On the side of a motor the installer joins two supply wires to six motor leads, and an earth wire to the shell. Design the housing for that joint, 20,000 a year.

Lengths run from the motor's mounting face along the side of the shell, which has 81.5 mm radius and ends at 186 mm. It has tapped holes at 112 mm (M4, for the earth screw), 128 and 149 mm (both M5, heads 3.5 mm high). Leads emerge at 168 mm through a grommet 17 mm across. A 2.5 mm rubber gasket, squeezed to about 2 mm, seals housing to shell.

The conduit has a 1/2-14 NPSM thread, enters from below, and will be pulled and knocked.

Inside goes a flat terminal board, 14 × 65 mm, on two M3 screws 56 mm apart. The lid is a steel plate, 87 × 77 mm, with M4 screws in two opposite corners, 75 × 65 mm apart.

Keep out dust and splashes. With its lid and the lid's screws, the housing may stand 50.5 mm off the shell.

The box needs a threaded hub, posts, bosses and a curved seat, and must conduct to earth. Die-cast A380 gives all but the threads in one shot, and 20,000 a year pays for the die. Walls are 2.5 mm with 1.5° draft. A slide forms the conduit hub, whose 28 mm outside leaves 3.4 mm round the thread.

A pull on the conduit tries to rock the box. If only the gasket carried it, the joint would work loose. So three feet round the screws and two rails, 24 mm to each side of them, bear directly on the shell. They also hold the gasket's seat 2.05 mm off it.

The terminal board's posts rise 7 mm from the floor, which lifts it 3.5 mm clear of the M5 head beneath. The earth screw passes through a boss of its own into the shell, so one screw earths both.

The lead hole is about 19 mm wide, to clear the grommet, and its edge at the floor is rounded for the wires. A slim post beside it takes their tie.

The model, in FreeCAD:

```python
"""Conduit box.

X runs along the motor, from 142 mm behind its mounting face, and Y down.
Z runs outward from the crown of the gasket's seat, 2.05 mm off the shell.
"""

import FreeCAD as App
import Part
from FreeCAD import Vector
from math import radians, tan

M3 = (3, 0.5, 2.5)
M4 = (4, 0.7, 3.3)
M5 = (5, 0.8, 4.2)
NPSM = (21.2, 1.814, 19)
BOSS_TAP = (M4, 9, 10.5)
SMALL_TAP = (M3, 6, 7.5)
SHELL_R = 81.5
LEAD_Z = 168
ROOT = 0.8
SPACER_L = 2
SADDLE_R = SHELL_R + SPACER_L + 0.05
BOX_Z, BOX_L, BOX_W, BOX_H, BOX_T, BOX_CORNER, BOX_DRAFT = 142, 86, 76, 42, 2.5, 5.5, 1.5
BOX_FOOT, SADDLE_W, SADDLE_L, SADDLE_CORNER, BOX_HOLE_R = 0.5, 28, 80, 3, 9.5
BOX_FLOOR, BOX_LEAD_X, TIE_POST = BOX_FOOT + BOX_T, LEAD_Z - BOX_Z, Vector(LEAD_Z - BOX_Z, -14, 16)
BOX_SCREWS, EARTH_SCREW = ((-14, BOX_FLOOR, M5), (7, BOX_FLOOR, M5)), (-30, 10.5, M4)
FEET, FOOT_R, RAIL_Y, RAIL_W = (*BOX_SCREWS, EARTH_SCREW), 5, 24, 3.5
LID_SCREWS = ((-37.5, -32.5), (37.5, 32.5))
ENTRY_X, ENTRY_H, ENTRY_L = 14, 22, 8
STRIP_X = -15
STRIP_SCREWS = ((0, -28), (0, 28))
POST_H = 10

UP, DOWN, OUT = Vector(0, 0, 1), Vector(0, 0, -1), Vector(0, 1, 0)


def plate(length, width, corner, z):
    """The outline of a rounded rectangle at that height."""
    x, y = length / 2 - corner, width / 2 - corner
    arcs = [
        Part.makeCircle(corner, Vector(cx, cy, z), UP, angle, angle + 90)
        for cx, cy, angle in ((x, y, 0), (-x, y, 90), (-x, -y, 180), (x, -y, 270))
    ]
    edges = []
    for arc, following in zip(arcs, arcs[1:] + arcs[:1]):
        start = arc.valueAt(arc.LastParameter)
        end = following.valueAt(following.FirstParameter)
        edges += [arc, Part.makeLine(start, end)]
    return Part.Wire(edges)


def drafted(length, width, corner, top, height, draft):
    """A rounded block that hangs under that height and narrows downwards."""
    inset = height * tan(radians(draft))
    lower = plate(length - 2 * inset, width - 2 * inset, corner - inset, top - height)
    return Part.makeLoft([lower, plate(length, width, corner, top)], True, True)


def near(shape, point, reach):
    """Picks the edges that have their centre within reach of the point."""
    return [e for e in shape.Edges if not e.Degenerated and e.CenterOfMass.distanceToPoint(point) < reach]


def post(place, radius, height, draft=2, up=UP):
    """A drafted boss that hangs under the place, where it has that radius."""
    return Part.makeCone(radius + height * tan(radians(draft)), radius, height, place - up * height, up)


def tapped(place, thread, depth, drilled, cast=False):
    """A blind tapped hole under the place, or the cored lead that it is drilled from."""
    major, _, drill = thread
    if cast:
        height = min(drilled, 2.75 * drill)
        return Part.makeCone(drill / 2 - 0.25 - drilled / 30, drill / 2 - 0.25, height, place - UP * height)
    thread_hole = Part.makeCylinder(major / 2, depth, place - UP * depth)
    drill_hole = Part.makeCylinder(drill / 2, drilled, place - UP * drilled)
    tip = Part.makeCone(0, drill / 2, 0.3 * drill, place - UP * (drilled + 0.3 * drill))
    return thread_hole.multiFuse([drill_hole, tip])


def shell(radius):
    """A cylinder along the shell's axis."""
    cylinder = Part.makeCylinder(radius, BOX_L)
    cylinder.Placement = App.Placement(Vector(-BOX_L / 2, 0, -SADDLE_R), App.Rotation(Vector(0, 1, 0), 90))
    return cylinder


ENTRY = Vector(ENTRY_X, BOX_W / 2 + ENTRY_L, ENTRY_H)


def box_form(inset):
    """The conduit box's outside, or the face that lies so far inside it."""
    bottom = BOX_FOOT + inset
    form = drafted(BOX_L - 2 * inset, BOX_W - 2 * inset, BOX_CORNER - inset, BOX_H, BOX_H - bottom, BOX_DRAFT)
    edges = [e for e in form.Edges if abs(e.CenterOfMass.z - bottom) < 0.001]
    return form.makeFillet(BOX_T + 1 - inset, edges)


LID_BOSSES = [Vector(x, y, BOX_H) for x, y in LID_SCREWS]
EARTH_BOSS = Vector(EARTH_SCREW[0], 0, EARTH_SCREW[1])
STRIP_POSTS = [Vector(STRIP_X + x, y, POST_H) for x, y in STRIP_SCREWS]
cast = False

box = drafted(SADDLE_L - 4, SADDLE_W, SADDLE_CORNER, BOX_FOOT, 3, 5)
box = box.cut(shell(SADDLE_R))

# Feet and two rails bear on the shell: they carry the conduit, and limit the gasket's squeeze.
feet = [post(Vector(x, 0, BOX_FOOT), FOOT_R, 8, -3) for x, _, _ in FEET]
rail = drafted(SADDLE_L - 6, RAIL_W, 1, BOX_FOOT, 8, 3)
rails = [rail.translated(Vector(0, y, 0)) for y in (-RAIL_Y, RAIL_Y)]
box = box.multiFuse(feet + rails).cut(shell(SHELL_R))

box = box.fuse(box_form(0)).removeSplitter()
box = box.fuse(post(ENTRY, 14, ENTRY_L + 2, up=OUT)).removeSplitter()
box = box.makeFillet(ROOT, near(box, Vector(ENTRY_X, BOX_W / 2, ENTRY_H), 1))

posts = []
for places, radius, draft in ((LID_BOSSES, 4.2, BOX_DRAFT), (STRIP_POSTS, 3.2, 4), ([EARTH_BOSS], 5, 3), ([TIE_POST], 2, 3)):
    posts += [post(place, radius, BOX_H, draft) for place in places]
box = box.cut(box_form(BOX_T).cut(posts))

holes = [tapped(place, *BOSS_TAP, cast=cast) for place in LID_BOSSES]
if not cast:
    holes += [tapped(place, *SMALL_TAP) for place in STRIP_POSTS]
for x, seat, size in FEET:
    holes.append(post(Vector(x, 0, -3), size[0] / 2 + 0.2, seat + 4, 1.5, DOWN))
lead = Vector(BOX_LEAD_X, 0, BOX_FLOOR)
holes.append(post(lead, BOX_HOLE_R + 0.3, 5, -4))
box = box.cut(holes).removeSplitter()
box = box.makeFillet(1.2, near(box, lead, 0.01))  # rounded for the leads

if cast:
    entry = post(ENTRY, NPSM[2] / 2 - 0.3, ENTRY_L + 5, -2.5, OUT)
else:
    entry = Part.makeCylinder(NPSM[0] / 2, ENTRY_L + 5, ENTRY - OUT * (ENTRY_L + 5), OUT)

result = box.cut(entry).removeSplitter()
Part.show(result)
```
